The bumper of a guided vehicle is a length of hollow EPDM profile with a contact switch inside. Its two open ends must be closed against water and dirt.

- Profile section, measured from its flat back: 36 mm high, straight for 14 mm, then a half-ellipse to a nose at 45 mm. The walls are 3 mm thick.
- The closure must follow that outline, with no edge to catch on passing clothes.
- The nose gives way by up to 20 mm when it hits something, and the ends should give with it.
- The vehicle's flat face runs on for 11 mm beyond the end of the profile.
- The switch lead leaves through the back, so no opening is needed.
- Indoor floors, cleaning water, frequent bumps.
- 800 a year.

A stiff plug would hold the nose open at the ends just where the switch should close. So the cap is a plain flat piece of the same EPDM as the profile. It stretches and ages like its neighbour, and one adhesive suits both.

It is 3 mm thick, equal to the profile's wall. A sheet this thin, 36 mm high and 45 mm deep, should buckle when the nose is pushed in; how much it stiffens the last few centimetres has to be tested. It adds 3 mm at each end, well inside the 11 mm available.

The outline is the profile's own: 36 mm high, straight for 14 mm, then the half-ellipse to 45 mm. The glued joint is therefore flush all round and uses the full wall as its land. There are no holes or lips, so it is cut from sheet in one stroke and needs no mould.

The part in CadQuery (millimetres):

```python
"""Bumper cap."""

import cadquery as cq

BUMPER_H = 36
BUMPER_OUT = 45
BUMPER_FLAT = 14
BUMPER_WALL = 3

cap = (
    cq.Workplane("XY")
    .moveTo(0, -BUMPER_H / 2)
    .lineTo(BUMPER_FLAT, -BUMPER_H / 2)
    .ellipseArc(BUMPER_OUT - BUMPER_FLAT, BUMPER_H / 2, -90, 0)
    .ellipseArc(BUMPER_OUT - BUMPER_FLAT, BUMPER_H / 2, 0, 90)
    .lineTo(0, BUMPER_H / 2)
    .close()
    .extrude(BUMPER_WALL)
)

result = cap
```
